- Need: 200,000 a year, two per robot vacuum. The rim joins a drive axle to a TPE tyre.
- Datum: axle line, outer face of the bearing's inner ring (s 0, outward positive, mm).
- Axle: 7.9 in diameter with flats 6 apart at s 0, narrowing by 0.6° a side to its end at s 7.6; takes a 2.9 tapping screw in its end.
- Bearing: only the inner ring, 10.6 outside, may be touched. The fixed seat round it has a 13.6 opening and is 19.8 across, up to s 1.2.
- The gear arm's flat face lies at s −3.
- Tyre: moulded onto the rim; 56 inside, 66 outside, s −2 to 14.
- Load: 15 N radial, 0.8 N m at motor stall. Wet floors, grit.

The tyre overlaps the bearing's seat, so the rim is a cup that reaches back over it. That keeps the wheel close to its bearing.

ABS is stiff enough for 15 N, and the soft tyre can be moulded straight onto it.

- The hub starts at 10.2 mm diameter, so it touches only the inner ring and clears the fixed opening.
- Its bore has matching flats, which take the torque.
- The 2 mm web lies at s 8.2, 0.6 mm beyond the axle's end. The screw therefore clamps the hub against the bearing and not against the axle.
- Ten ribs, 1.4 mm thick, stiffen the web on the outside.
- The tread band is about 2 mm thick and 0.15 mm higher in the middle. The mould parts at this crown, where the tyre covers the line.

CAD program (build123d, mm):

```python
"""Wheel rim about the axle line, z outward; the brief's s 0 lies at z = 23."""

from collections import namedtuple
from build123d import *

CUT = Mode.SUBTRACT
WALL = 2
DRAFT = 1
DEEP_DRAFT = 0.6
COVE = WALL / 2  # radius of an inside corner
ScrewSize = namedtuple("ScrewSize", "d pilot clear boss head head_h")
BIG = ScrewSize(2.9, 2.3, 3.3, 6.2, 5.5, 2.4)  # ISO 7049 ST2.9
Race = namedtuple("Race", "bore outer width split")
BEARING_688 = Race(8, 16, 5, 10.6)
WHEEL_W = 16
RIM_D = 56
ARM_DEPTH = 18
WHEEL_FROM = ARM_DEPTH + 3
AXLE_FLATS = 6
RIM_WEB = 31.2


def rect(x0, x1, y0, y1, r=0):
    return poly([(x0, y0), (x1, y0), (x1, y1), (x0, y1)], r)


def poly(points, r=0):
    """A polygon whose corners are rounded by r, or by one radius each."""
    area = sum(a[0] * b[1] - a[1] * b[0] for a, b in zip(points, [*points[1:], points[0]]))
    with BuildSketch(mode=Mode.PRIVATE) as sketch:
        Polygon(*(points if area > 0 else points[::-1]), align=None)
        for point, radius in zip(points, r if isinstance(r, (tuple, list)) else [r] * len(points)):
            if radius:
                fillet(sketch.vertices().sort_by_distance((*point, 0))[0], radius)
    return sketch.sketch


def discs(points, d):
    with BuildSketch(mode=Mode.PRIVATE) as sketch:
        with Locations(*points):
            Circle(d / 2)
    return sketch.sketch


def disc(r, centre=(0, 0)):
    return discs([centre], 2 * r)


def two_flats(d, across):
    return disc(d / 2) & rect(-d, d, -across / 2, across / 2)


def prism(outline, z0, z1, draft=DRAFT, on=Plane.XY):
    solids = []
    for face in outline.faces():
        solid = Solid.extrude(face.translate((0, 0, z0)), (0, 0, z1 - z0))
        if draft:
            walls = [f for f in solid.faces() if abs(f.normal_at().Z) < 0.5]
            solid = solid.draft(walls, Plane((0, 0, z0), z_dir=(0, 0, z1 - z0)), draft)
        solids.append(solid.moved(on.location))
    return solids


def slab(outline, z0, z1, draft=DRAFT, mode=Mode.ADD, on=Plane.XY):
    add(prism(outline, z0, z1, draft if abs(z1 - z0) > 2.6 or draft > DRAFT else 0, on), mode=mode)


def turned(profile, mode=Mode.ADD, centre=(0, 0), r=0):
    """A profile of radii and heights, revolved; r rounds its corners."""
    revolve(poly(profile, r).face().moved(Pos(*centre) * Plane.XZ.location), Axis((*centre, 0), (0, 0, 1)), mode=mode)


def holes(points, d, z0, z1):
    slab(discs(points, d), z0, z1, 0, CUT)


outside, seat, middle = WHEEL_FROM + WHEEL_W, ARM_DEPTH + BEARING_688.width, WHEEL_FROM + WHEEL_W / 2
r, web = RIM_D / 2, RIM_WEB
with BuildPart() as rim:
    turned([(0, seat), (5.1, seat), (5.2, seat + 2), (6, seat + 2), (6.2, web), (r - 2.1, web), (r - 1.9, WHEEL_FROM), (r - 0.15, WHEEL_FROM), (r, middle),
            (r - 0.15, outside), (r - 1.9, outside), (r - 2.1, web + WALL), (0, web + WALL)], r=[COVE * (k in (4, 5, 11)) for k in range(13)])
    spokes = [Rot(0, 0, angle) * rect(4, r - 1, -0.7, 0.7) for angle in range(0, 360, 36)]
    slab(disc(5.6) + spokes - disc(4), web + WALL, outside - 1.2)
    slab(two_flats(BEARING_688.bore, AXLE_FLATS + 0.1), seat, web, DEEP_DRAFT, CUT)
    holes([(0, 0)], BIG.clear, web, outside)

result = rim.part
```
